- Swings about a level tilt axis; houses a rotary table's spindle, brake and worm drive. 300 a year.
- Datum: wheel centre; z up the spindle, x parallel to the tilt axis, which lies at y 0, z 31.
- Tilt spindle at x −115: 48 spigot, six M8 on 66.
- Journal at x 124: M8 at (y, z) (74, 46), (36, 46), (58, −20), (−24, −41), (−116, 46), (−98, −52); 8 mm dowels (80, 8), (−44, −34).
- Above: bearing 150 down to z 25, flange ring 190 to z 58.
- Below: brake bores 176 to z −27, 178 to −36, 200 to −66.
- Worm at y −88: 47 case with M50 × 1.5 thread, turned in service from the front; 26 needle bearing; 70.5 gear; 57 pinion at 60.75 centres, 19° up.
- Loads: 7 kN down, 2.8 kN worm thrust, 23 kN brake.
- Oil inside, coolant outside. Sweep radius below 158.

The part is a stiff box full of bores that must agree with one another. I cast it in GJL-300 round a core, relieve it and machine the bores in one set-up. Iron suits the thick walls and gives a good brake face.

The body is 237 × 138 in section. A square lower front corner would sweep √(130² + 107²) = 168 mm and break the 158 limit, so that corner is cut off at a slant. The largest sweep is then 150.5.

The upper M8 threads for the tilt spindle reach z 63.6, above the body's top at 62. A low hump over them leaves about 4 mm of iron.

Rooms 32 wide are cored into two heavy corners. A cored throat joins worm and wheel and lets the oil through.

An 84 × 32 opening in the front, with a slot behind it, lets a tommy bar reach the bearing case. A recess round the opening takes a flush cover.

The model, in CadQuery:

```python
"""Cradle."""

import cadquery as cq
from math import cos, radians, sin


class Holes:
    def __init__(self, at, way, d, depth, pitch=0, seat=None, sink=0, through=False):
        self.at, self.way, self.d, self.depth = at, way, d, depth
        self.pitch, self.seat, self.sink, self.through = pitch, seat, sink, through


UP, DOWN, LEFT, RIGHT, FRONT, BACK = (0, 0, 1), (0, 0, -1), (-1, 0, 0), (1, 0, 0), (0, -1, 0), (0, 1, 0)


def polar(r, angle):
    return r * cos(radians(angle)), r * sin(radians(angle))


def circle(d, count, z, start=0):
    return [(*polar(d / 2, start + 360 * k / count), z) for k in range(count)]


def level(points, z):
    return [(p[0], p[1], z) for p in points]


PRESS_FIT = 0.02
DOWEL_SEAT = 7.98
O_RING_CONE = 0.7
RUN_OUT = 2  # pitches of drilled hole under a thread
BOX_FRONT, BOX_REAR, BOX_END = 62, -76, 124
MODULE = 2
WHEEL_TEETH = 72
WORM_PITCH_D = 32
CENTRES = (MODULE * WHEEL_TEETH + WORM_PITCH_D) / 2
SPUR_MODULE = 1.5
PINION_TEETH = 36
GEAR_TEETH = 45
SPUR_CENTRES = SPUR_MODULE * (PINION_TEETH + GEAR_TEETH) / 2
NOSE = 71
SPIGOT = 48
SPINDLE_END = 15
TRUNNION_CIRCLE = 66
BEARING_OD = 150
BEARING_LOW = 25
RING_D = 190
RING_FLOOR = 58
RING_TOP = 69
PLATE_D = 200
CYLINDER_SEAT = -66
PLATE_SEAT = -69
BRAKE_FACE = -27
PISTON_D = 176
CYLINDER_D = 178
CYLINDER_ROOM = -36
CASE_D = 47
CASE_THREAD = 50
CASE_PITCH = 1.5
CASE_ROOM = 70
CASE_FLOOR = -101
NEEDLE_AT = 64
GEAR_FLOOR = 100
PINION_FLOOR = 94
GEAR_ROOM = 73
PINION_ROOM = 60
MOTOR_SWING = 19
PORTS = ((42, -38.5), (16, -52), (62, -4)), ((28, -38.5), (0, -52), (58, 17))  # brake air, the springs' vent, oil breather; the second set is the cradle's
FRONT_BORES = [(138, BRAKE_FACE), (BEARING_OD, BEARING_LOW), (RING_D + 1, RING_FLOOR)]  # diameter, floor
REAR_BORES = [(154, 14), (PISTON_D, BRAKE_FACE), (CYLINDER_D, CYLINDER_ROOM), (PLATE_D, CYLINDER_SEAT)]
WORM_BORES = [(23, GEAR_FLOOR), (38, 60), (CASE_D, -45), (CASE_ROOM, CASE_FLOOR)]
GEAR_BORES = [(GEAR_ROOM, GEAR_FLOOR), (35, GEAR_FLOOR - 8), (30, NEEDLE_AT + 17), (26 - PRESS_FIT, NEEDLE_AT)]  # gear, seal, lead-in, needle bearing
CORED_ROOM, CORED_WIDTH = [(60, -13), (92, -13, 8), (104, -26, 8), (118, -26, 8), (118, 10, 8), (60, 10)], 32  # in the heavy corners
CRADLE_ROOMS = (45, 135)
RING_HOLES = Holes(circle(177, 12, RING_TOP, 15), DOWN, 5.5, RING_TOP - RING_FLOOR, seat=(10, 4), through=True)
PLATE_HOLES = Holes(circle(188, 8, BOX_REAR, 22.5), UP, 5.5, PLATE_SEAT - BOX_REAR, seat=(9, 5), through=True)
TRUNNION_HOLES = Holes(circle(TRUNNION_CIRCLE, 6, SPINDLE_END), UP, 9, NOSE - SPINDLE_END, seat=(14, 9), through=True)
CASE_NUT = Holes([(CASE_FLOOR, -CENTRES, 0)], RIGHT, CASE_THREAD, 16, CASE_PITCH)
LEAD_INS = [Holes([mouth], way, d, 2, sink=d + 2 * O_RING_CONE) for d, mouth, way in (  # for O-rings, worm seal and needle bearing
    (BEARING_OD, (0, 0, RING_FLOOR), DOWN), (CYLINDER_D, (0, 0, CYLINDER_SEAT), UP), (PISTON_D, (0, 0, CYLINDER_ROOM), UP),
    (CASE_D, (CASE_FLOOR + CASE_NUT.depth + RUN_OUT * CASE_PITCH, -CENTRES, 0), RIGHT), *[(d, (x, -CENTRES, 0), LEFT) for (_, x), (d, _) in (GEAR_BORES[:2], GEAR_BORES[2:])])]
GEARBOX_HOLES = [Holes(level(RING_HOLES.at, RING_FLOOR), DOWN, 5, 11, 0.8), Holes(level(PLATE_HOLES.at, CYLINDER_SEAT), UP, 5, 13, 0.8), CASE_NUT]
INDEX_ANGLE = 225
INDEX_R = 102
BASE_LEFT = -262
WHEEL_X = BASE_LEFT - BOX_REAR
GALLERY_LOW = -15
GALLERY_HIGH = 11
AXIS_Z, CRADLE_LEFT, CRADLE_FRONT, CRADLE_BACK, PAD_X, PAD_R, HUMP_HALF = 31, -105, -130, 107, WHEEL_X + NOSE, 80, 38
CRADLE = [(CRADLE_FRONT, BOX_FRONT, 2), (CRADLE_FRONT, -44, 2), (-102, BOX_REAR), (CRADLE_BACK, BOX_REAR, 2), (CRADLE_BACK, BOX_FRONT, 2)]
THROAT = [(-40, -CENTRES), (40, -CENTRES), (40, 0), (-40, 0)]
WINDOW_AT, WINDOW, WINDOW_R, WINDOW_T, GASKET_T, OPENING, OPENING_R, OPENING_FLOOR = (-35, 12), (110, 44), 3.5, 8, 0.8, (84, 32), 9, -115
TOMMY_SLOT, TOMMY_SLOT_AT, TOMMY_SLOT_FLOOR = (12, 26, 4), (-66.5, 10), -102  # behind the window, over the bearing case
WINDOW_HOLES = Holes([(x, y, 0) for x in (-48.5, 48.5) for y in (-15.5, 15.5)], DOWN, 4.5, WINDOW_T, sink=9, through=True)
CRADLE_PLUGS = [Holes([(-35, -110, BOX_FRONT)], DOWN, 20, 18, 1.5, seat=(27, 4)), Holes([(87, CRADLE_FRONT, 0)], BACK, 20, 17, 1.5, seat=(27, 4))]
BLANKED_THREADS = Holes([(-93, -110, BOX_FRONT), (99, 71, BOX_FRONT)], DOWN, 8, 10, 1.25)
JOURNAL_SCREWS, LUG_SCREWS, JOURNAL_PINS = [(74, 46), (36, 46), (58, -20), (-24, -41)], [(-116, 46), (-98, -52)], [(80, 8), (-44, -34)]


def motor_centre(swing):
    u, v = polar(SPUR_CENTRES, swing)
    return u - CENTRES, v


def end_holes(screws, pins, ports, breather_depth):
    """Threads, dowel seats, and the drillings for air and breather with their G1/8 ports."""
    air, vent, breather = [(BOX_END, *p) for p in ports]
    return [Holes([(BOX_END, *p) for p in screws], LEFT, 8, 17, 1.25), Holes([(BOX_END, *p) for p in pins], LEFT, DOWEL_SEAT, 9),
            Holes([air, breather], LEFT, 9.73, 9, 0.907), Holes([air, vent], LEFT, 4, 48, through=True), Holes([breather], LEFT, 8, breather_depth, through=True)]


CRADLE_HOLES = [
    *end_holes(JOURNAL_SCREWS + LUG_SCREWS, JOURNAL_PINS, PORTS[1], 98),
    Holes([(WINDOW_AT[0], OPENING_FLOOR, 7)], BACK, 16, 18, through=True),
    Holes([(x, y + 3, z) for x, y, z in CRADLE_PLUGS[0].at], DOWN, 10, 60, through=True),
    Holes([(GEAR_FLOOR, -113.5, 0)], LEFT, 6, 8, through=True),  # the front plug fills and drains the gear room
    *CRADLE_PLUGS, BLANKED_THREADS,
    Holes([(x, CRADLE_FRONT, -35) for x in (-30, 30)], BACK, 6, 10, 1),
    Holes([(*polar(INDEX_R, INDEX_ANGLE), BOX_FRONT)], DOWN, 4, 9, 0.7),
    Holes([(WINDOW_AT[0] + x, CRADLE_FRONT + WINDOW_T + GASKET_T, WINDOW_AT[1] + y) for x, y, _ in WINDOW_HOLES.at], BACK, 4, 6.3, 0.7),
    Holes([(PAD_X, u, AXIS_Z + v) for u, v, _ in TRUNNION_HOLES.at], RIGHT, 8, 15, 1.25),
]


def corners(steps):
    z, points = steps[0], []
    for d, end in steps[1:]:
        points += [(d / 2, z), (d / 2, end)]
        z = end
    return points


def outline(points):
    """A polygon; a third number rounds its corner."""
    shape = cq.Sketch().polygon([p[:2] for p in (*points, points[0])])
    for x, y, r in (p for p in points if len(p) == 3):
        shape = shape.vertices(cq.selectors.NearestToPointSelector((x, y, 0))).fillet(r).reset()
    return shape


def slab(points, low, high, plane="XY"):
    return cq.Workplane(plane).workplane(offset=low).placeSketch(outline(points)).extrude(high - low)


def rod(d, low, high, at=(0, 0), plane="XY"):
    return cq.Workplane(plane).workplane(offset=low).moveTo(*at).circle(d / 2).extrude(high - low)


def drill(body, *patterns):
    for h in patterns:
        runs = [h.seat] if h.seat else []
        runs.append((h.d, h.depth))
        if h.pitch and not h.through:
            runs.append((h.d - h.pitch, h.depth + RUN_OUT * h.pitch))
        points = corners((0, *runs))
        if h.sink:
            points[:1] = (h.sink / 2, 0), (h.d / 2, (h.sink - h.d) / 2)
        profile = cq.Workplane("XZ").polyline([(0, 0), *points, (0, runs[-1][1])]).close()
        tool = profile.revolve(360, (0, 0, 0), (0, 1, 0)).val()
        places = [cq.Location(cq.Plane(p, normal=h.way)) for p in h.at]
        body = body.cut(cq.Workplane("XY").newObject([tool.moved(place) for place in places]))
    return body


def cored(points, low, high, plane="XY"):
    room = slab(points, low, high, plane)
    return room.faces(cq.selectors.ParallelDirSelector(room.plane.zDir)).edges().fillet(4)


def corner_rooms(angles):
    room = cored(CORED_ROOM, -CORED_WIDTH / 2, CORED_WIDTH / 2, "XZ")
    return [room.rotate((0, 0, 0), (0, 0, 1), angle) for angle in angles]


def cradle_rooms():
    return [cored(THROAT, GALLERY_LOW, GALLERY_HIGH), *corner_rooms(CRADLE_ROOMS)]


def bore_gearbox(body, start, swing):
    """Spindle, brake, worm and gear rooms; start is the face at which the worm goes in."""
    for d, floor in FRONT_BORES:
        body = body.cut(rod(d, floor, BOX_FRONT))
    for d, floor in REAR_BORES:
        body = body.cut(rod(d, BOX_REAR, floor))
    for d, floor in WORM_BORES:
        body = body.cut(rod(d, start, floor, (-CENTRES, 0), "YZ"))
    for d, floor in GEAR_BORES:
        body = body.cut(rod(d, floor, BOX_END, (-CENTRES, 0), "YZ"))
    body = body.cut(rod(PINION_ROOM, PINION_FLOOR, BOX_END, motor_centre(swing), "YZ"))
    return drill(body, *LEAD_INS, *GEARBOX_HOLES)


def oblong(length, width, r):
    return [(x * length / 2, y * width / 2, r) for x, y in ((-1, -1), (1, -1), (1, 1), (-1, 1))]


def tilt_pad():  # for the tilt spindle
    return (
        rod(2 * PAD_R, PAD_X, CRADLE_LEFT, (0, AXIS_Z), "YZ")
        .intersect(slab(CRADLE, PAD_X, CRADLE_LEFT, "YZ"))
        .cut(rod(CASE_ROOM + 6, PAD_X, CRADLE_LEFT, (-CENTRES, 0), "YZ"))
    )


def hump():  # over the upper trunnion screws
    return (
        cq.Workplane("YZ").workplane(offset=PAD_X)
        .moveTo(HUMP_HALF, BOX_FRONT)
        .threePointArc((0, RING_TOP), (-HUMP_HALF, BOX_FRONT))
        .close()
        .extrude(-PAD_X)
    )


front = cq.Plane((WINDOW_AT[0], CRADLE_FRONT, WINDOW_AT[1]), RIGHT, FRONT)
slot_floor = cq.Plane((TOMMY_SLOT_AT[0], TOMMY_SLOT_FLOOR, TOMMY_SLOT_AT[1]), RIGHT, FRONT)
cradle = (
    slab(CRADLE, CRADLE_LEFT, BOX_END, "YZ")
    .union(tilt_pad())
    .union(hump())
    .cut(rod(RING_D + 1, BOX_FRONT, NOSE))
    .cut(rod(SPIGOT, PAD_X, PAD_X + 5, (0, AXIS_Z), "YZ"))
    .cut(slab(oblong(*WINDOW, WINDOW_R), -WINDOW_T - GASKET_T, 0, front))
    .cut(slab(oblong(*OPENING, OPENING_R), CRADLE_FRONT - OPENING_FLOOR, 0, front))
    .cut(slab(oblong(*TOMMY_SLOT), 0, TOMMY_SLOT_FLOOR - OPENING_FLOOR, slot_floor))
)
for room in cradle_rooms():
    cradle = cradle.cut(room)
cradle = bore_gearbox(cradle, PAD_X, MOTOR_SWING)
cradle = drill(cradle, *CRADLE_HOLES)

result = cradle
```
